- Keeps dust out under the plastic terminal housing on a motor's top.
- Datum: centre of the housing's foot; x across the motor, y rearward.
- The foot is 37 × 28 mm, with walls of 1.8 mm, and is held by M3 screws at x = ±13.5, y = 0.
- Below it, two metal parts meet at y = 5; their tops may differ slightly in height.
- A cable grommet stands on the metal in the middle of the front wall. It is 11 mm wide, and 11.8 mm at its foot.
- These stand directly on the metal and must stay free:
  - cable clamp, 20.8 × 6.2 mm, centred at y = -8.4
  - lead bush, 7.6 mm across, at x = 4.2, y = -1.2
  - earth lug, out to x = -8.1 and y = 7.0
- IP40, indoors, up to about 90 °C; 3,000 a year.

A flat NBR mat, 1 mm thick, is enough for dust. Squeezed to 0.8 mm, it takes up a small step where the two metal parts meet.

The outline matches the foot. Clamp and lead bush are only 0.3 mm apart, too close for a strip of rubber between them, so clamp, bush and lug share one opening. It is 21.4 mm wide round the clamp and 17 mm behind it, and ends at y = 7.3. At the front it narrows to 11.8 mm and runs out through the edge, where the grommet stands.

What remains is a U with two 3.4 mm screw holes. Its arms are 10 mm wide at the screws, which leaves 3.3 mm of rubber on both sides of each hole. The narrowest strips, 2.2 mm beside the grommet, still cover the housing's wall.

One stroke of a steel-rule die cuts it.

CAD program (CadQuery, mm):

```python
"""Terminal gasket."""

import cadquery as cq

FRONT_L = 21
STACK_L = 120
STACK_END = FRONT_L + STACK_L
EARTH_Z = 13.4
LUG_REACH = 6
LUG_BARREL_D = 3.2
BOX_Z = 155
BOX_L = 28
BOX_W = 37
BOX_WALL = 1.8
BOX_SCREW_X = 13.5
MAT_T = 1
GROMMET_W = 10.8
GROMMET_LIP = 0.7
CLAMP_W = 20.8
CLAMP_L = 6.2
CLAMP_Z = BOX_Z - BOX_L / 2 + BOX_WALL + GROMMET_LIP + CLAMP_L / 2
M3_CLEAR = 3.4


def gasket_corners():
    """A mat under the terminal housing, open from the front round grommet, clamp, leads and earth lug."""
    end, door, clamp, middle = BOX_L / 2, GROMMET_W / 2 + 0.5, CLAMP_W / 2 + 0.3, BOX_SCREW_X - 5
    clamp_end, lug_end = CLAMP_Z + CLAMP_L / 2 + 0.3 - BOX_Z, STACK_END + EARTH_Z + LUG_REACH + LUG_BARREL_D / 2 + 0.3 - BOX_Z
    side = [(middle, lug_end), (middle, clamp_end), (clamp, clamp_end), (clamp, BOX_WALL + 0.4 - end), (door, BOX_WALL + 0.4 - end), (door, -end),
            (BOX_W / 2, -end), (BOX_W / 2, end)]
    return [*side, *[(-x, y) for x, y in reversed(side)]]


gasket = (
    cq.Workplane("XY")
    .polyline(gasket_corners())
    .close()
    .extrude(MAT_T)
    .edges("|Z")
    .fillet(0.5)
    .faces(">Z")
    .workplane(origin=(0, 0, 0))
    .pushPoints([(-BOX_SCREW_X, 0), (BOX_SCREW_X, 0)])
    .hole(M3_CLEAR)
)

result = gasket
```
